- Stiffens the bracket that carries a rear castor on a 336 kg loaded vehicle. Each castor has two of these.
- The bracket is a level steel pad, 8 thick, 100 along the wall and 110 out from it, welded to an upright steel wall 5 thick.
- Datum: the corner between the wall's outer face and the pad's top. The wall is flat for 81 above it.
- The castor's swivel axis is 67 out from the wall, and its wheel trails by 22 in any direction.
- Four M8 castor screws come up through the pad, 37 and 97 out from the wall and 80 apart along it.
- Load: up to 1.5 kN upward at the wheel.
- Indoors, coated with the chassis. 200 a year.

With the wheel trailing outward, 1.5 kN acts 89 mm from the wall, a moment of 134 N m. Through the pad's 8 mm edge alone that would be a couple of about 17 kN in the welds. A rib 60 high brings it down to about 2.2 kN and spreads it up the wall.

I make it a flat laser-cut piece of 6 mm S235, the same steel as its neighbours, so it welds to them without fuss. It runs 100 mm out along the pad, past the castor's axis and nearly to the pad's edge. Its 60 mm height stays on the flat of the wall. At 6 mm thick, two of them fit between the screw rows, which are 80 apart.

The sloping edge ends in 10 mm blunt noses, because a sharp tip would burn away under the weld. There are no holes and no left or right hand.

The part in FreeCAD (millimetres):

```python
"""Gusset."""

import FreeCAD as App
import Part
from FreeCAD import Vector

GUSSET, GUSSET_T = (100, 60), 6

corners = [(0, 0), (GUSSET[0], 0), (GUSSET[0], 10), (10, GUSSET[1]), (0, GUSSET[1])]
points = [Vector(x, y, 0) for x, y in corners]
outline = Part.Face(Part.makePolygon(points + points[:1]))
gusset = outline.extrude(Vector(0, 0, GUSSET_T))

result = gusset
Part.show(result)
```
